- One fuse link sits in a pocket of a switch's lid. This part keeps fingers off the link's live upper lug (690 V) and holds a push-button catch in its seat.
- Datum, in mm: x from the pocket's centre line, y up from its top edge, z outward from its seat.
- Pocket: 25.5 wide. A cross wall, level with the seat, runs from y -10.2 to -8.
- Lid face above y 0: underside at z 0.4, free behind beyond x ±10.4. Its round-headed notch, radius 7.2 about y 5.5, has its floor at z 0.
- Catch: axle 2.8 diameter, 14.8 long, at y 2, z -1.5. The 10 mm button at y 5.5, up to z 4.4, tips inward 22° about it. A spring lifts the axle with about 5 N.
- Window, fitted afterwards: underside at z 1.6, covering the pocket up to y -8.
- The link gives off 12 W; nothing here may feed a fire.
- 60,000 a year.

The window stops at y -8, so a 1.2 mm plate, 25 mm wide, runs from y -14.5, under its edge, to the lid's face.

Two horns run on from the plate, one each side of the button. Each covers about 3.5 mm of the axle's end, with 0.1 mm of play. They stop at y 8.5 and leave the top open, because the tipping button would strike a ring that closed 0.2 mm from it.

The plate is too thick to pass under the lid's face, so two ears are set 0.9 mm lower. They reach y 2.5, past the axle's middle, so its 5 N does not tip the cover.

A 0.7 mm barb drops behind the cross wall and stops the cover sliding back out. The window leaves only 0.4 mm above the plate, so the barb cannot climb out again.

I mould it in flame-retardant polyamide without glass, which gives more easily as the barb rides over the wall. Nothing is undercut, so a two-plate mould will do.

CAD program (CadQuery, mm):

```python
"""Catch cover. The brief's y 0, the pocket's top edge, is y 30 here, and its z 0, the seat, is z 76.6."""

import math

import cadquery as cq

WELL_Y = (-50, 30)
CROSS_Y = (-31.5, 20.9)
CROSS_T = 2.2
BUTTON_Y, BUTTON_D, KEEPER_Y, KEEPER_W, KEEPER_Z, KEEPER_T = 35.5, 10, 15.5, 25, 76.6, 1.2


def pad(width, y, start, end, x=(0,)):
    """A block at each x, from y[0] to y[1]."""
    return (
        cq.Workplane("XY", origin=(0, y[0], start))
        .pushPoints([(u, 0) for u in x])
        .box(width, y[1] - y[0], end - start, centered=(True, False, False))
    )


def arch(r, start, end):
    """The round-headed outline about a catch's button."""
    foot_x, foot_y = r + 1.5, WELL_Y[1] - 1
    arc_x = r * math.cos(math.radians(15))
    arc_y = BUTTON_Y + r * math.sin(math.radians(15))
    return (
        cq.Workplane("XY", origin=(0, 0, start))
        .moveTo(-foot_x, foot_y)
        .lineTo(foot_x, foot_y)
        .lineTo(arc_x, arc_y)
        .threePointArc((0, BUTTON_Y + r), (-arc_x, arc_y))
        .close()
        .extrude(end - start)
    )


top, wall, gap = KEEPER_Z + KEEPER_T, CROSS_Y[1] + CROSS_T / 2 + 0.15, BUTTON_D + 0.4

cover = pad(KEEPER_W, (KEEPER_Y, WELL_Y[1] - 0.15), KEEPER_Z, top).edges("|Z").fillet(0.5)
cover = cover.union(arch(6.8, KEEPER_Z, top))  # its horns hold the catch's axle down
cover = cover.cut(
    pad(gap, (BUTTON_Y - gap / 2, BUTTON_Y + 2 * gap), KEEPER_Z, top).edges("|Z").fillet(gap / 2 - 0.1)
)
cover = cover.cut(pad(KEEPER_W, (BUTTON_Y + 3, BUTTON_Y + gap), KEEPER_Z, top))

# Ears slide under the lid's face, and a barb drops behind the cross wall, where the window keeps it
ears = pad(
    2,
    (WELL_Y[1] - 3, WELL_Y[1] + 2.5),
    KEEPER_Z - 0.9,
    KEEPER_Z + 0.3,
    x=(1 - KEEPER_W / 2, KEEPER_W / 2 - 1),
)
barb = (
    cq.Workplane("YZ")
    .polyline([(wall, KEEPER_Z), (wall, KEEPER_Z - 0.7), (wall + 0.5, KEEPER_Z - 0.7), (wall + 2.2, KEEPER_Z)])
    .close()
    .extrude(3, both=True)
)

result = cover.union(ears).union(barb)
```
